Design the roof of a folding quadcopter's body; 100,000 a year. Datum: floor, centreline, y forward from the middle of the rotors.

- Frame rim below: z 41.1 from y 15 to 65, falling to 39.5 at y 3.5, 37.1 at the tail (y −45) and 39.7 at the nose (y 74). Half width 11 at the nose, 26 at y 66, 28 at y 24, 19 at y 15, 17.3 at y −37, 14 at the tail.
- Front arms fold through 115.5° about (±22.8, 26.1). Each knuckle has a 4.14 mm bore and its top is at z 40.9. The frame's post fills the bore up to z 38; you supply the rest. A hard landing puts 270 N·mm on a hinge.
- Hold each arm at both ends of its swing. Two lobes on its knuckle, z 33.5 to 36, reach 6.4 mm from the axis; at each end one of them stops 17° past the inward direction.
- Frame screw seats face up at (±21.6, 54, 35) and (±10.7, −35, 29).
- A power switch at (0, 13.6) has its plunger top at z 35 and 0.25 mm of travel.
- Folding blades pass above z 49.5.

The cover has to close two hinges, hold the arms and work a switch. Moulded ABS does all three in one piece, because it is springy enough for small flexures. 

Each hinge gets the upper 3 mm of a 4 mm post, with a pilot for a 1.4 mm screw. A hard landing would put about 43 MPa in the post alone, so fins round it bear on the knuckle too.

Beside each post hangs a spring finger, 10.5 mm long and 1.55 mm thick. It tapers from 12 mm wide to 2.2 mm, so it bends evenly along its length. Each lobe pushes it about 0.8 mm, a strain of roughly 0.8 × 1.55 / 10² = 1.2 %. At rest it is still bent about 0.36 mm, which keeps the arm on its stop.

The power button is a tab of the roof, freed by a 0.7 mm slit and left on a 4.6 mm neck. Its stem ends 0.25 mm above the plunger.

The part in build123d (millimetres):

```python
"""Top cover."""

import functools
import math
from build123d import *

ROTOR_X, ROTOR_Y, ARM_ANGLE = 88, 65.5, 27
FRONT_BASE, REAR_BASE = 33.5, 7.5       # undersides of the arms
HINGE = (-76, -5.5)                     # along and across the arm, from its rotor
CORNERS = {"front right": (1, 1), "front left": (-1, 1), "rear left": (-1, -1), "rear right": (1, -1)}
WALL = 1
DRAFT = math.tan(math.radians(0.7))
PILOT = 1.1
BOSS = 3.4
RIM_Z = 41.1
SEAM = [(-50, 36.8), (3.5, 39.5), (15, RIM_Z), (65, RIM_Z), (80, 38.7)]     # (y, z) of the cover's rim
COVER = [(11.3, 74.4, 2), (26.1, 66.4, 2), (28.5, 24, 1.6), (19, 15.4, 0.5), (17.35, -37, 6), (14.1, -45, 2.5)]
ROOF_WALL, CREASE_X, COVER_EDGE_R = 1.15, 14.2, 0.8
ROOF = [(-47.5, 36.5, 36.4, 0.7), (-44, 38.7, 38.6, 0.7), (-40, 40.4, 40.1, 0.7), (-35, 41.5, 41.2, 0.7), (-28, 42.6, 42.3, 0.62), (-20, 43.6, 43.3, 0.52),
        (-6, 45.1, 44.9, 0.38), (8, 46.1, 46.1, 0.28), (22, 46.5, 46.5, 0.24),
        (36, 46.1, 46.2, 0.22), (50, 44.9, 45.3, 0.17), (64, 43.4, 44.3, 0.11), (78, 41.7, 42.9, 0.08)]
SPINE = [(-36, 7.3, 43.5, 43.8), (-22, 8.8, 44.8, 45.1), (-8, 10.3, 46, 46.4), (6, 11.4, 47, 47.4), (20, 12, 47.5, 47.8),
         (34, 12.1, 47.3, 47.4), (48, 11.9, 46.5, 46.2), (62, 11.4, 45.3, 44.7), (76, 11, 43.8, 42.9)]
SPINE_END_Y = -33
SCOOP = [(-25.2, 10.6, 11.2, 42.4), (-23.4, 10.6, 13.4, 42.6), (-6, 11.9, 14.1, 44.5), (8, 13, 14.5, 45.8), (23, 14, 14.5, 46.5)]
BUTTON_Y, BUTTON_R, BUTTON_NECK = 13.6, 4.3, 4.6
BUTTON_SLIT, BUTTON_ARM = 0.7, 7.5
NOSE_SCREW = (21.6, 54, 35)
TAIL_SCREW = (10.7, -35, 29)
REAR_ROOT_Z = 4.2
END_PLAY = 0.2
KNUCKLE_R = 5.4
POST_D = 4
POST_STUB = {False: 4.6, True: 1.2}
FINGER_T, FINGER_W, FINGER_NOSE, FINGER_L = 1.55, 12, 2.2, 10.5      # the finger that the knuckle's lobes click past
FINGER_AT, FINGER_ROOT = {False: 5.45, True: 5.43}, {False: 44.2, True: 25}
BOARD = (27, 56, 0.8)
BOARD_Z = 29.2
SWITCH_H = 5
SWITCH_GAP = 0.25


def both(half):
    """A whole outline from its right half."""
    return [(-p[0], *p[1:]) for p in half] + half[::-1]


def oblong(x0, x1, y0, y1, r=0):
    return [(x0, y0, r), (x1, y0, r), (x1, y1, r), (x0, y1, r)]


def outline_edges(points, z=0, inset=0):
    """Lines and arcs at height z through (x, y, corner radius) points, moved inward by inset."""
    spots = [Vector(p[0], p[1], z) for p in points]
    turn = math.copysign(1, sum(a.cross(b).Z for a, b in zip(spots, spots[1:] + spots[:1])))
    corners = []
    for k, spot in enumerate(spots):
        a, b = (spot - spots[k - 1]).normalized(), (spots[(k + 1) % len(spots)] - spot).normalized()
        inward = Vector(0, 0, turn).cross(a + b) / (1 + a.dot(b))
        spot, r = spot + inward * inset, sum(points[k][2:])
        if not r:
            corners.append([spot])
            continue
        convex, half = math.copysign(1, a.cross(b).Z * turn), math.acos(a.dot(b)) / 2
        r = max(r - convex * inset, 0.2)
        corners.append([spot - a * r * math.tan(half), spot + (b - a).normalized() * r * (1 / math.cos(half) - 1), spot + b * r * math.tan(half)])
    edges = []
    for corner, following in zip(corners, corners[1:] + corners[:1]):
        edges += [Edge.make_three_point_arc(*corner)] if len(corner) > 1 else []
        edges.append(Edge.make_line(corner[-1], following[0]))
    return edges


def half_section(profile):
    """A sketch through (r, z) points, to be revolved about z."""
    return Face(Wire.make_polygon([(r, 0, z) for r, z in profile]))


def stack(*levels):
    """A ruled loft through (points, z, inset) levels; flat and conical sides stay planes and cones."""
    def side(a, b):
        corners = [a @ 0, a @ 1, b @ 1, b @ 0]
        if a.geom_type == GeomType.LINE and abs((a % 0).cross(b @ 0 - a @ 0).normalized().dot(b @ 1 - a @ 0)) < 1e-8:
            return Face(Wire.make_polygon(corners))
        if a.geom_type == GeomType.CIRCLE and math.dist(tuple(a.arc_center)[:2], tuple(b.arc_center)[:2]) + (a % 0 - b % 0).length < 1e-8:
            way = (0, 0, (a % 0).cross(a % 0.5).Z)
            return Face.revolve(Edge.make_line(a @ 0, b @ 0), math.degrees(a.length / a.radius), Axis(a.arc_center, way))
        return Face.make_surface_from_curves(a, b)
    rings = [outline_edges(*level) for level in levels]
    sides = [side(a, b) for low, high in zip(rings, rings[1:]) for a, b in zip(low, high)]
    return Solid(Shell([Face(Wire(rings[0])), *sides, Face(Wire(rings[-1]))])).fix()


def drafted(points, root, tip, inset=0, draft=DRAFT):
    """An extrusion that narrows from its root to its tip."""
    return stack((points, root, inset), (points, tip, inset + abs(tip - root) * draft))


def peg(x, y, d, root, tip, draft=DRAFT):
    """A boss, or a core pin, that narrows from d at its root."""
    plane, h = Plane((x, y, root), x_dir=(1, 0, 0), z_dir=(0, 0, tip - root)), abs(tip - root)
    return Solid.make_cone(d / 2, d / 2 - h * draft, h, plane) if draft else Solid.make_cylinder(d / 2, h, plane)


def across(profile, x0=-60, x1=60):
    """A (y, z) profile drawn out along x."""
    return Solid.extrude(Face(Wire.make_polygon([(x0, y, z) for y, z in profile])), (x1 - x0, 0, 0))


def turned(profile):
    return Solid.revolve(half_section(profile), 360, Axis.Z)


def pair(*shapes):
    """Right-hand features and their left-hand twins."""
    return [*shapes, *(shape.mirror(Plane.YZ) for shape in shapes)]


def common(a, b):
    return Part(a.intersect(b).solids())


def heading(corner):
    sx, sy = CORNERS[corner]
    return 90 - sx * (90 - sy * ARM_ANGLE)


def hand(corner):
    """+1 for the front right and rear left arms; -1 for the other two, their mirror images."""
    return CORNERS[corner][0] * CORNERS[corner][1]


def arm_place(corner):
    sx, sy = CORNERS[corner]
    return Pos(sx * ROTOR_X, sy * ROTOR_Y, FRONT_BASE if sy > 0 else REAR_BASE) * Rot(0, 0, heading(corner))


def on_arm(corner, x, y, z):
    return tuple((arm_place(corner) * Pos(x, y * hand(corner), z)).position)


HINGE_X, HINGE_Y = on_arm("front right", *HINGE, 0)[:2]
FRONT_SILL, REAR_SILL = FRONT_BASE - END_PLAY / 2, REAR_BASE + REAR_ROOT_Z - END_PLAY / 2


def below_seam(drop=0):
    return across([*((y, z - drop) for y, z in [(-90, SEAM[0][1]), *SEAM, (120, SEAM[-1][1])]), (120, -40), (-90, -40)], -70, 70)


def hinge_foot(rear):
    return Vector(HINGE_X, -HINGE_Y, REAR_SILL) if rear else Vector(HINGE_X, HINGE_Y, FRONT_SILL)


def hinge_post(rear, root, shoulder):
    """The upper part of a hinge post, with the fins that bear on the knuckle."""
    x, y, sill = hinge_foot(rear)
    tip, r = sill + POST_STUB[rear], lambda z: POST_D / 2 + (z - shoulder) * DRAFT
    post = turned([(0, tip), (r(tip) - 0.3, tip), (r(tip), tip + 0.3), (r(root), root), (0, root)])
    fins = [drafted(oblong(-a, a, -b, b), root, shoulder) for a, b in ((3.8, 0.58), (0.58, KNUCKLE_R - 0.6))]
    return post.fuse(*fins).cut(peg(0, 0, PILOT + 0.05, tip - 0.1, tip + 5)).moved(Pos(x, y))


def detent_finger(rear):
    """A tapered spring finger that hangs inboard of a knuckle and presses it against its stop."""
    x, y = HINGE_X - FINGER_AT[rear], -HINGE_Y if rear else HINGE_Y
    level = lambda w, down, lead=0: (oblong(x - FINGER_T, x, y - w / 2, y + w / 2, 0.6), FINGER_ROOT[rear] - down, (down + 1) * DRAFT + lead)
    return stack(level(FINGER_W, -1), level(FINGER_W, 0), level(FINGER_NOSE, FINGER_L - 1.7), level(FINGER_NOSE, FINGER_L - 0.3),
                 level(FINGER_NOSE, FINGER_L, 0.2))


def blended(corners):
    """A closed wire through (x, y, z, before, after) corners, each eased by a parabola that takes those shares of its two sides."""
    spots = [Vector(c[:3]) for c in corners]
    turns = [[spot + (spots[k - 1] - spot) * c[3], spot, spot + (spots[(k + 1) % len(spots)] - spot) * c[4]] if c[3:] else [spot]
             for k, (spot, c) in enumerate(zip(spots, corners))]
    edges = []
    for turn, following in zip(turns, turns[1:] + turns[:1]):
        edges += [Edge.make_bezier(*turn)] if len(turn) > 1 else []
        edges += [Edge.make_line(turn[-1], following[0])] if turn[-1] != following[0] else []
    return Wire(edges)


def symmetric(y, middle, half):
    """A section of the cover, from its right half; one curve arches between the halves through the height of the middle."""
    (_, edge, share, _), *_ = half
    arch = (0, y, edge + 2 * (middle - edge) / (1 + share), 1 - share, 1 - share)
    return blended([arch, *((x, y, *rest) for x, *rest in half), *((-x, y, z, *shares[::-1]) for x, z, *shares in half[::-1])])


def roof(drop=0):
    """All that lies under the cover's top, lowered by so much."""
    def section(y, middle, crease, fall):
        half = [(CREASE_X, crease - drop, 0.06, 0.06), (31, crease - drop * math.hypot(1, fall) - fall * (31 - CREASE_X)), (31, 18)]
        return symmetric(y, middle - drop, half)
    return Solid.make_loft([section(*row) for row in ROOF])


def spine(drop=0):
    def section(y, w, edge, middle):
        w, edge, middle = w - 0.4 * drop, edge - drop, middle - drop
        return symmetric(y, middle, [(w, edge, 0.07, 0.2), (w + 3.3, edge - 3), (w + 3.3, 39 - 2 * drop)])
    ridge = Solid.make_loft([section(*row) for row in SPINE])
    end = both([(30, 90), (30, -20), (10.6, SPINE_END_Y + 4, 4), (9.6, SPINE_END_Y, 2.6)])
    return common(ridge, stack((end, 39.5 - drop, -1.6 + 0.4 * drop), (end, 41.5 - drop, 0.4 * drop), (end, 44.6 - drop, 2.5 + 0.4 * drop),
                               (end, 50, 2.6 + 0.4 * drop)))


@functools.cache
def cover_body(wall=0):
    sides = stack((both(COVER), 27, -0.41 + wall * WALL / ROOF_WALL), (both(COVER), 50, 0.45 + wall * WALL / ROOF_WALL))
    body, ridge = common(roof(wall), sides).solid(), common(spine(wall), sides).solid()
    if wall == 0:
        rim = lambda solid, z: [e for e in solid.edges() if e.bounding_box().min.Z > z and sides.shell().distance_to(e @ 0.5) < 0.01]
        body, ridge = body.fillet(COVER_EDGE_R, rim(body, 30)), ridge.fillet(COVER_EDGE_R / 2, rim(ridge, 40))
    return body.fuse(ridge)


@functools.cache
def make_top_cover():
    with BuildPart() as cover:
        add(cover_body())
        add([cover_body(ROOF_WALL), below_seam()], mode=Mode.SUBTRACT)
        add(pair(Solid.make_loft([Wire.make_polygon([(a - 0.2, y, z + 2), (a, y, z), (b - 0.2, y, z), (b + 0.6, y, z + 2)]) for y, a, b, z in SCOOP],
                                 ruled=True)), mode=Mode.SUBTRACT)
        # front hinge posts and detent fingers, screw bosses and the button's stem
        bosses = [peg(x, y, BOSS + 0.3, 47, z).cut(peg(x, y, PILOT + 0.05, z - 0.1, z + 5)) for x, y, z in (NOSE_SCREW, TAIL_SCREW)]
        inside = [*pair(hinge_post(False, 47, RIM_Z - END_PLAY / 2), detent_finger(False), *bosses),
                  peg(0, BUTTON_Y, 2.4, 48, BOARD_Z + BOARD[2] + SWITCH_H + SWITCH_GAP)]
        add([common(part, cover_body(0.7)) for part in inside])
        # the power button is a tab of the roof
        with BuildSketch(Plane((0, BUTTON_Y, 44))):
            for grow, mode in ((BUTTON_SLIT, Mode.ADD), (0, Mode.SUBTRACT)):
                Circle(BUTTON_R + grow, mode=mode)
                Rectangle(BUTTON_NECK + 2 * grow, BUTTON_ARM, align=(Align.CENTER, Align.MAX), mode=mode)
        extrude(amount=6, mode=Mode.SUBTRACT)
        with BuildSketch(Plane((0, BUTTON_Y, 47.38))):
            Circle(3)
            Circle(2.4, mode=Mode.SUBTRACT)
            with Locations((0, 2)):
                Rectangle(2.2, 3, mode=Mode.SUBTRACT)
                SlotOverall(3.4, 0.6, rotation=90)
        extrude(amount=2, mode=Mode.SUBTRACT)
    return cover.part


result = make_top_cover()
```
